Datum: underside of the floor on the column's axis; y rearward, z up, in mm.

- **Job:** fixed frame of a chair's recline mechanism.
- **Column socket:** 36 neck up through the floor at y = 0, welded to it and, by a 3 thick plate at z = 28, to both walls.
- **Seat pivot:** 16 tube across at (8, 44).
- **Cross shaft:** 10, at (76, 20). Friction plates outside both walls are clamped with 2,000 N against a 59.5 long spacer inside.
- **Spring bolt:** 10, at y = -64, pulling up with 4.4 kN on a 54 x 56 x 5 plate welded under the floor.
- **Lift rod:** 10, through the right wall at (0, 20.5), dipping 2.
- **Anti-turn tab:** 3 x 12, through the left wall at (50.5, 20).
- **Inside:** a 58.6 wide stirrup from y = -90 to -34; a link reaching down to z = 0 behind y = 80.
- **Outside:** a seat carrier 69 wide inside.
- **Behind:** the back carrier's walls, in line with these, reach y = 80 above z = 44.
- **Quantity:** 30,000 a year.

The pieces inside need just under 60 mm and the seat carrier allows 69 outside. A channel 66 mm wide in 3 mm sheet fits between them, with 60 mm inside.

The seat pivot's tube needs walls about 60 mm high. They must also carry the spring bolt's 4.4 kN, 64 mm ahead of the column: 282 Nm. Two walls 60 mm high give 2 x 3 x 60² / 6 = 3,600 mm³, so about 78 MPa without counting the floor. S355 leaves margin and folds well. The 3 mm floor is too thin to bring these loads to the walls alone, so the plates welded at the bolt and the socket must be in place.

The floor ends at y = 30, well ahead of the link that reaches down to its level. The walls run on to the cross shaft and slope down to about 37 mm there, which keeps them under the back carrier. A flap closes the front.

At this volume a progressive die makes the blank, openings and folds. The cross shaft's 10.1 mm holes are drilled in line afterwards, so that the shaft runs square. Powder coat follows welding, with the bearing places masked.

CAD program (FreeCAD, mm):

```python
"""Housing."""

import FreeCAD as App
import Part
from FreeCAD import Vector

T = 3
BEND_R = 3
HOUSING_W = 66
HOUSING_FRONT = -99
HOUSING_TOP = 70
MAIN = (8, 44)
SHAFT = (76, 20)
SLIP_D = 10.1
PLAY = 0.3
PIVOT_TUBE_D = 16
SOCKET_NECK_D = 36
SPRING_Y = -64
BOLT_HOLE = 11
KEY_Y = 49
KEY_W = 12
ROD_D = 10
LEVER_Z = 20.5


def prism(corners, width, plane="YZ"):
    """The outline through (x, y, radius) corners, raised by half the width to each side of the plane."""
    if plane == "YZ":
        normal = Vector(1, 0, 0)
        points = [Vector(0, c[0], c[1]) for c in corners]
    else:
        normal = Vector(0, 1, 0)
        points = [Vector(c[0], 0, c[1]) for c in corners]
    face = Part.Face(Part.makePolygon(points + points[:1]))
    face.translate(normal * (-width / 2))
    body = face.extrude(normal * width)
    for point, (x, y, *r) in zip(points, corners):
        if r:
            edge = min(body.Edges, key=lambda e: e.CenterOfMass.distanceToPoint(point))
            body = body.makeFillet(r[0], [edge])
    return body


def channel(width, height, side, t=T, r=BEND_R):
    """Sheet folded along y, its web's outside at z = 0 and its walls upward, cut to a side outline."""
    w = width / 2
    outside = prism([(-w, 0, r + t), (w, 0, r + t), (w, height), (-w, height)], 600, "XZ")
    w -= t
    inside = prism([(-w, t, r), (w, t, r), (w, t + height), (-w, t + height)], 600, "XZ")
    return outside.cut(inside).common(prism(side, 2 * width))


half, front, bend = HOUSING_W / 2, HOUSING_FRONT + T + 0.3, T + BEND_R
side = [
    (HOUSING_FRONT + bend + 1, -1),
    (30, -1),
    (30, bend + 1),
    (SHAFT[0] + 13, bend + 1, 12),
    (SHAFT[0] + 13, 30, 13),
    (30, MAIN[1] + 16, 10),
    (-14, MAIN[1] + 16, 10),
    (-34, HOUSING_TOP, 6),
    (front, HOUSING_TOP, 4),
    (front, bend + 1),
    (HOUSING_FRONT + bend + 1, bend + 1),
]
part = channel(HOUSING_W, 80, side)

nose = prism(
    [
        (HOUSING_FRONT, 0, bend),
        (-80, 0),
        (-80, T),
        (HOUSING_FRONT + T, T, BEND_R),
        (HOUSING_FRONT + T, 48),
        (HOUSING_FRONT, 48),
    ],
    HOUSING_W,
)
nose_outline = [
    (half - bend - 1, -1),
    (half - bend - 1, bend + 1),
    (half, bend + 1, 2),
    (half, 46, 3),
    (-half, 46, 3),
    (-half, bend + 1, 2),
    (-(half - bend - 1), bend + 1),
    (-(half - bend - 1), -1),
]
part = part.fuse(nose.common(prism(nose_outline, 220, "XZ"))).removeSplitter()

# Cross holes
for (y, z), d in ((MAIN, PIVOT_TUBE_D + 0.2), (SHAFT, SLIP_D)):
    part = part.cut(Part.makeCylinder(d / 2, 200, Vector(-100, y, z), Vector(1, 0, 0)))

# Lever slot in one wall, key slot in the other
slot_r = ROD_D / 2 + PLAY
low = LEVER_Z - 1 - (ROD_D + 4) / 2 + slot_r
high = LEVER_Z - 1 + (ROD_D + 4) / 2 - slot_r
slot = Part.Wire([
    Part.Arc(Vector(0, slot_r, high), Vector(0, 0, high + slot_r), Vector(0, -slot_r, high)).toShape(),
    Part.LineSegment(Vector(0, -slot_r, high), Vector(0, -slot_r, low)).toShape(),
    Part.Arc(Vector(0, -slot_r, low), Vector(0, 0, low - slot_r), Vector(0, slot_r, low)).toShape(),
    Part.LineSegment(Vector(0, slot_r, low), Vector(0, slot_r, high)).toShape(),
])
part = part.cut(Part.Face(slot).extrude(Vector(-half, 0, 0)))
key_t, key_w = T + 2 * PLAY, KEY_W + 2 * PLAY
part = part.cut(
    Part.makeBox(half, key_t, key_w, Vector(0, KEY_Y + T / 2 - key_t / 2, SHAFT[1] - key_w / 2))
)

# Socket neck and spring bolt holes in the web
part = part.cut(Part.makeCylinder(SOCKET_NECK_D / 2 + 0.1, 2 * T))
part = part.cut(Part.makeCylinder(BOLT_HOLE / 2, 2 * T, Vector(0, SPRING_Y, 0)))

result = part.removeSplitter()
Part.show(result)
```
